Job: tie together the tops of four posts at the tail of a quadcopter. The datum is the midpoint between the posts, on their top faces; x across, y toward the rear.

The posts are 6 mm across, with M3 threads 7.5 mm deep, at (±20, ±30). Propellers of 89 mm radius turn about (±118, 26), and their blades come to 1 mm below the post tops. Keep at least 3 mm outside their circle in plan. A 4 W video transmitter lies underneath, toward the front, and needs air. Users will tie a light aerial to the rear end with cable ties 2.5 mm wide and 1 mm thick, and radio should not be screened.

A tip-over can push 70 N sideways into any one post. Outdoors, dry, up to 35 °C. Quantity: 400 a year.

A flat tie that must not screen an aerial suits phenolic laminate, routed from 2 mm sheet. If all 70 N goes into one screw hole, the bearing stress is 70 / (3 x 2) = 12 MPa, which the sheet takes easily.

Rounded ears surround the four 3.2 mm holes and leave 3.9 mm of laminate to the edge. They reach x ±25.5, which is 3.5 mm from the propeller circle. Between the ears the sides draw in to ±23.5.

Triangular windows let the transmitter's heat out and leave a cross of diagonals about 6 mm wide between the posts. The cross keeps the rectangle of posts from racking, which four edge strips alone would resist poorly.

At the rear, three slots of 4 x 1.7 mm take the cable ties. The slots need a 1.5 mm cutter, which also clears the window corners. Only the top outer edge is chamfered, so the plate is cut from one side.

The part in FreeCAD (millimetres):

```python
"""Tail plate. Its underside lies on z = 0, and the midpoint between the posts, the brief's datum, is at y = 76."""

import math

import FreeCAD as App
import Part
from FreeCAD import Vector

M3_CLEAR = 3.2
TAIL_PLATE_T = 2
EDGE = 0.4
TAIL_X, TAIL_FRONT, TAIL_REAR = 20, 46, 106  # posts of the tail cage
TAIL_OUTLINE = [(10, 46, 8), (15, 40.5, 5), (25.5, 40.5, 5.4), (25.5, 50, 5), (23.5, 54, 8), (23.5, 98, 8), (25.5, 102, 5), (25.5, 111.5, 5.4), (15, 111.5, 5), (9.5, 105.5, 8)]
TAIL_SIDE_WINDOW = [(16.5, 62.5, 1), (16.5, 89.5, 1), (5, 76, 1)]
TAIL_FRONT_WINDOW = [(14, 56, 1), (0, 72, 1)]
TAIL_REAR_WINDOW = [(0, 80, 1), (14, 95.5, 1.5), (11.5, 99, 1.5), (6, 97.5, 3), (3.5, 94.5, 3)]
TIE_SLOTS, TIE_SLOT = [(-3.8, 102), (3.8, 102), (0, 98.5)], (4, 1.7)


def pair(x, y):
    return [(x, y), (-x, y)]


TAIL_POSTS = pair(TAIL_X, TAIL_FRONT) + pair(TAIL_X, TAIL_REAR)


def symmetric(half):
    """The corners of a left half, continued down the right side."""
    return half + [(-x, y, r) for x, y, r in reversed(half) if x]


def rounded(corners):
    """A face through corners (x, y, radius)."""
    points = [Vector(x, y, 0) for x, y, r in corners]
    arcs = []
    for i, (x, y, r) in enumerate(corners):
        corner = points[i]
        to_last = (points[i - 1] - corner).normalize()
        to_next = (points(i + 1) if False else points[(i + 1) % len(points)]) - corner
        to_next.normalize()
        half_angle = to_last.getAngle(to_next) / 2
        setback = r / math.tan(half_angle)
        inward = (to_last + to_next).normalize()
        arcs.append((
            corner + to_last * setback,
            corner + inward * (r / math.sin(half_angle) - r),
            corner + to_next * setback,
        ))
    edges = []
    for i, (start, middle, end) in enumerate(arcs):
        edges.append(Part.Arc(start, middle, end).toShape())
        edges.append(Part.LineSegment(end, arcs[(i + 1) % len(arcs)][0]).toShape())
    return Part.Face(Part.Wire(edges))


def slot(x, y, length, width):
    """A face with round ends, centred on (x, y) and lying along x."""
    r = width / 2
    h = length / 2 - r
    return Part.Face(Part.Wire([
        Part.LineSegment(Vector(x - h, y - r, 0), Vector(x + h, y - r, 0)).toShape(),
        Part.Arc(Vector(x + h, y - r, 0), Vector(x + h + r, y, 0), Vector(x + h, y + r, 0)).toShape(),
        Part.LineSegment(Vector(x + h, y + r, 0), Vector(x - h, y + r, 0)).toShape(),
        Part.Arc(Vector(x - h, y + r, 0), Vector(x - h - r, y, 0), Vector(x - h, y - r, 0)).toShape(),
    ]))


def tail_windows():
    windows = [
        rounded(TAIL_SIDE_WINDOW),
        rounded([(-x, y, r) for x, y, r in TAIL_SIDE_WINDOW]),
        rounded(symmetric(TAIL_FRONT_WINDOW)),
        rounded(symmetric(TAIL_REAR_WINDOW)),
    ]
    return windows + [slot(x, y, *TIE_SLOT) for x, y in TIE_SLOTS]


plate = rounded(symmetric(TAIL_OUTLINE)).extrude(Vector(0, 0, TAIL_PLATE_T))
plate = plate.makeChamfer(EDGE, [e for e in plate.Edges if e.CenterOfMass.z > TAIL_PLATE_T - 0.01])
plate = plate.cut([window.extrude(Vector(0, 0, TAIL_PLATE_T)) for window in tail_windows()])
plate = plate.cut([Part.makeCylinder(M3_CLEAR / 2, TAIL_PLATE_T, Vector(x, y, 0)) for x, y in TAIL_POSTS])

result = plate
Part.show(result)
```
